This is the outboard arm of a wheel fork. It also forms the back wall of the chain case.

From the axle's centre, with x outboard from the tyre's middle, y toward the robot's middle and z up:
- Tyre: radius 280 mm, half-width 74 mm; near the hub the wheel is 58 mm.
- Axle bearing: bolts to the arm's outer face by four M10 on a 70 mm square; its ring stands 36 mm out. The axle is 36 mm thick.
- Chain: middle plane at x = 111, 78 links of 15.875 mm.
- Reducer: on the wheel side at y = 205, z = 433; four M8 on a 95 mm circle, 34 mm shaft collar. It slides along the line of centres to tension the chain.
- Cross pan: M8 at y = ±100, z = 306.
- Fork head: lands on the top edge at z = 438, y = -148 to 119.
- Case: y -150 to 294, z -80 to 522. Its cover is 1.5 mm sheet.
- Stiffening, welded to the arm: 3 mm rims round the edge, save under the fork head, 0.8 mm inside the cover; and a 4 mm rib at y = 0, from z = 200 to 438. Both reach out to x = 128.

Side force at the tyre 2.1 kN. Muddy. 60 a year, two per robot.

Two neighbours disagree about where this plate should be. Beside the tyre it has to stand outside 74 mm; I put its inner face at 82 mm. At the hub, a 5 mm plate there would push the bearing's ring out to 123 mm, through the chain at 111 mm. So the plate steps inward by 18 mm between 70 and 120 mm above the axle, and the ring ends at 105 mm. Two bends of 10 mm inner radius make the step.

I use 5 mm S355, laser-cut and folded, with edges left plain for welded stiffening. The bare plate can't carry the side force: half of it, 438 mm below the fork head, makes 460 N m, and a section of 267 x 5 mm then sees about 410 MPa against a yield of 355 MPa. With the rims and the rib welded on, even the whole force, 920 N m, gives about 155 MPa, so the arm mustn't be loaded without them. The top is broad to carry the reducer, and the foot is narrow.

The reducer's bolts run in 9 mm slots with 15 mm of travel. A chain worn by 2% is 25 mm longer and needs about half that at the centres. A 40 mm slot passes the shaft collar.

The part in CadQuery (millimetres):

```python
"""Outer arm A. It is also the back of the chain case; the reducer slides in its slots to tension the chain.
The origin is on the floor, 280 mm below the axle's centre."""

import math
import cadquery as cq

TYRE_R = 280
SKIN = 1.5
CLEAR = {3: 3.4, 4: 4.5, 5: 5.5, 6: 6.6, 8: 9, 10: 11, 12: 13.5}
FORK_T, FORK_X, AXLE_X, JOGGLE = 5, 82, 64, (350, 400)
RIM_T = 3
RIM_IN = SKIN + 0.8
CROWN_T = 10
BAR_T = 12
SHROUD = [(-150, 740), (117, 740), (117, 802), (294, 802), (294, 572), (45, 200), (-56, 200), (-74, 226), (-74, 460), (-150, 582)]
PAN_BOLT_Y = 100
PAN_BOLT_Z = 586
WORM_Y = 205
WORM_Z = 713
WORM_PCD = 95
TAKE_UP = (-2, 13)  # travel of the reducer: enough for 2% of wear in the chain
CHAIN_SLANT = math.degrees(math.atan2(WORM_Z - TYRE_R, WORM_Y))
UNIT_BOLTS = 70
AXLE_D = 36


def four(across, along):
    return [(a * across / 2, b * along / 2) for a in (-1, 1) for b in (-1, 1)]


def inset(points, by):
    """The clockwise polygon with every edge moved inward, by one distance for each edge."""
    p = [complex(*q) for q in points]
    normals = [-1j * (b - a) / abs(b - a) for a, b in zip(p, p[1:] + p[:1])]
    moved = []
    for k, q in enumerate(p):
        m, n = normals[k - 1], normals[k]
        turn = (m.conjugate() * n).imag
        q += 1j * (by[k] * m - by[k - 1] * n) / turn
        moved.append((q.real, q.imag))
    return moved


def plate(x, points, rounded):
    """A flat part of the arm from its (y, z) outline, with some of its corners rounded."""
    return (
        cq.Workplane("YZ", origin=(x, 0, 0))
        .polyline(points)
        .close()
        .extrude(FORK_T)
        .edges("|X")
        .filter(lambda e: any(math.hypot(e.Center().y - y, e.Center().z - z) < 0.1 for y, z in rounded))
        .fillet(4)
    )


def bend(x, z, axis_x, y0, y1):
    """A bend that starts from the flat part's edge at height z."""
    return (
        cq.Workplane("XY", origin=(0, 0, z))
        .polyline([(x, y0), (x + FORK_T, y0), (x + FORK_T, y1), (x, y1)])
        .close()
        .revolve(math.degrees(angle), (axis_x, 0), (axis_x, 1))
    )


points = inset(SHROUD, [CROWN_T + BAR_T] + [RIM_IN + RIM_T + 0.1] * 9)
rear = points[7][0]
lean = (points[4][0] - points[5][0]) / (points[4][1] - points[5][1])


def front(z, gap=0):
    """The y of the arm's slanting front edge, moved inward by gap."""
    return points[5][0] + (z - points[5][1]) * lean - gap * math.hypot(1, lean)


# The joggle: a sloping panel between two bends
r = 2 * FORK_T
rise, run = JOGGLE[1] - JOGGLE[0], FORK_X - AXLE_X
angle = math.atan2(run, rise)
back_low = (r + FORK_T) * math.tan(angle / 2)
back_high = r * math.tan(angle / 2)
z_low, z_high = JOGGLE[0] - back_low, JOGGLE[1] + back_high
s_low, s_high = back_low, math.hypot(rise, run) - back_high
y_low, y_high = [front(JOGGLE[0] + s * math.cos(angle), 3) for s in (s_low, s_high)]

upper = plate(
    FORK_X,
    [*points[8:], *points[:5], (front(z_high), z_high), (rear, z_high)],
    [points[k] for k in (2, 3, 4, 9)],
)
lower = plate(
    AXLE_X,
    [*points[5:8], (rear, z_low), (front(z_low), z_low)],
    points[5:8],
)
slope = cq.Plane(origin=(AXLE_X, 0, JOGGLE[0]), xDir=(0, 1, 0), normal=(rise, 0, -run))
step = (
    cq.Workplane(slope)
    .polyline([(rear, s_low), (y_low, s_low), (y_high, s_high), (rear, s_high)])
    .close()
    .extrude(FORK_T)
)
arm = (
    upper
    .union(bend(FORK_X, z_high, FORK_X - r, rear, y_high))
    .union(step)
    .union(bend(AXLE_X, z_low, AXLE_X + r + FORK_T, rear, y_low))
    .union(lower)
)

PAN_BOLTS = [(s * PAN_BOLT_Y, PAN_BOLT_Z) for s in (-1, 1)]
UNIT_HOLES = [(y, TYRE_R + z) for y, z in four(UNIT_BOLTS, UNIT_BOLTS)]

fork_arm_holes = (
    cq.Workplane("YZ")
    .pushPoints(PAN_BOLTS)
    .circle(CLEAR[8] / 2)
    .extrude(100)
    .pushPoints(UNIT_HOLES)
    .circle(CLEAR[10] / 2)
    .extrude(100)
    .pushPoints([(0, TYRE_R)])
    .circle((AXLE_D + 6) / 2)
    .extrude(100)
)

# Slots along the chain for the reducer's screws and its boss
travel, middle = TAKE_UP[1] - TAKE_UP[0], sum(TAKE_UP) / 2
slant = math.radians(CHAIN_SLANT)
slots = (
    cq.Workplane("YZ", origin=(0, WORM_Y + middle * math.cos(slant), WORM_Z + middle * math.sin(slant)))
    .polarArray(WORM_PCD / 2, 45, 360, 4, rotate=False)
    .slot2D(travel + CLEAR[8], CLEAR[8], CHAIN_SLANT)
    .extrude(100)
    .pushPoints([(0, 0)])
    .slot2D(travel + 40, 40, CHAIN_SLANT)
    .extrude(100)
)

result = arm.cut(fork_arm_holes).cut(slots)
```
